- Closes the rear of a threshing chamber and carries the drum's rear bearing. 300 a year.
- Datum: the drum's axis on the wall's front face, seen from behind.
- Side walls: inner faces 370 to the left and right. The right one carries this wall.
- Bearing: two M8 bolts, 50 left and right; 40 clear for the shaft; 1.7 kN.
- Straw leaves from the left wall to 230 right, between 95 and 265 below. Further than 250 left, the stalks need everything open up to 125 above.
- The lid rests 306 above. Its M8 knob is 265 left and 33 behind the front face.
- A spring seat, 60 wide, pushes up with 360 N at 205 left, 71 above. Its leaf takes this force 240 further left, so the seat also brings 86 N m in the wall's plane.
- A stay of 50 square, at 81 left and 140 above, brings 50 N m.
- Dust and abrasive straw.

The wall is mostly what the straw leaves of it: a strip 90 high across the bottom, a column 135 wide at the right, and a broad field round the bearing that reaches out to the left above the stalks. Laser cutting makes this outline without tools. S235, 5 thick, holds the bearing, the spring seat and the stay directly and welds to the right wall.

Corners along the crop's path are rounded at 8 to 20, so that stalks don't catch. The straw's opening runs 180 high, from the left edge to 235 right of the axis.

The top edge is folded to the rear as a flange 530 long. It reaches 50 behind the front face, gives the lid a flat seat at 306, takes the knob's hole and stiffens the free edge. Further right, the edge slopes down.

CAD program (FreeCAD, mm):

```python
"""Rear wall, drawn in its place in the machine: the brief's datum lies at (1780, -555, 1560); x points to the rear, y to the right and z up."""

import math
import FreeCAD as App
import Part
from FreeCAD import Vector

X, Y, Z = Vector(1, 0, 0), Vector(0, 1, 0), Vector(0, 0, 1)
CLEARANCE = {3: 3.4, 4: 4.5, 5: 5.5, 6: 6.6, 8: 9, 10: 11, 12: 13.5, 16: 17.5, 20: 22}

BEARING_BOLTS_AT = [(-50, 0, 12), (50, 0, 12)]  # two-bolt flange of the bearings and the work motors
DRUM_INPUT = (402, 1560)
WALL_Y, WALL_T = (-930, -180), 5  # outer faces of the left and the right wall
INSIDE_Y = (WALL_Y[0] + WALL_T, WALL_Y[1] - WALL_T)
THRESHER_Y = sum(WALL_Y) / 2
DRUM_Z = DRUM_INPUT[1]
END_WALL_X = (475, 1780)
MOUTH_Y = -320
LID_Z = 1868
LID_Y = -985
END_WALL_TOP, LID_SEAT = LID_Z - 2 - 3 * WALL_T, (-410, -940)
LID_TOP_BOLT = Vector(END_WALL_X[1] + 33, -820, LID_Z)  # wing knobs


def outline(points):
    """A flat face through (x, y, z) corners; a fourth number rounds that corner."""
    corners = []
    for i, p in enumerate(points):
        corner = Vector(*p[:3])
        if len(p) < 4:
            corners.append([corner])
            continue
        radius = p[3]
        a = (Vector(*points[i - 1][:3]) - corner).normalize()
        b = (Vector(*points[(i + 1) % len(points)][:3]) - corner).normalize()
        half = a.getAngle(b) / 2
        reach = radius / math.tan(half)
        middle = corner + (a + b).normalize() * (radius / math.sin(half) - radius)
        corners.append([corner + a * reach, middle, corner + b * reach])
    edges = []
    for i, corner in enumerate(corners):
        edges.append(Part.LineSegment(corners[i - 1][-1], corner[0]).toShape())
        if len(corner) == 3:
            edges.append(Part.Arc(*corner).toShape())
    return Part.Face(Part.Wire(edges))


def bend_radius(thickness):
    return thickness if thickness < 3 else 2 * thickness


def flange(x, start, end, top, thickness, height):
    """A square flange on the top edge of a wall, from start to end along y; height from the wall's near face."""
    radius = bend_radius(thickness)
    inner, outer = top + radius, top + radius + thickness
    section = outline([
        (x, end, top - 1),
        (x, end, outer, radius + thickness),
        (x + height, end, outer),
        (x + height, end, inner),
        (x + thickness, end, inner, radius),
        (x + thickness, end, top - 1),
    ])
    return section.extrude(Y * (start - end))


def end_wall(x, foot, mouth):
    """An end of the threshing chamber: the stalks pass under the edge called mouth, and the lid lies on its flange."""
    points = [(INSIDE_Y[0], foot), (INSIDE_Y[1], foot), (INSIDE_Y[1], 1745), (-292, END_WALL_TOP), (LID_Y + 7, END_WALL_TOP, 5), *mouth, (MOUTH_Y, 1470, 20), (MOUTH_Y, 1290, 20), (INSIDE_Y[0], 1290)]
    wall = outline([(x, *p) for p in points]).extrude(X * WALL_T)
    return wall.fuse(flange(x, *LID_SEAT, END_WALL_TOP, WALL_T, 45 + WALL_T)).removeSplitter()


def make_rear_wall():
    """The straw leaves as wide as it came in."""
    x = END_WALL_X[1]
    piece = end_wall(x, 1200, [(LID_Y + 7, 1690, 10), (-805, 1690, 10), (-805, 1614, 8), (-720, 1614, 10), (-640, 1470, 20)])
    holes = [Part.makeCylinder(40 / 2, 20, Vector(x - 10, THRESHER_Y, DRUM_Z), X)]
    for across, _, _ in BEARING_BOLTS_AT:
        holes.append(Part.makeCylinder(CLEARANCE[8] / 2, 20, Vector(x - 10, THRESHER_Y + across, DRUM_Z), X))
    holes.append(Part.makeCylinder(CLEARANCE[8] / 2, 17, LID_TOP_BOLT + Z, -Z))
    return piece.cut(holes)


result = make_rear_wall()
Part.show(result)
```
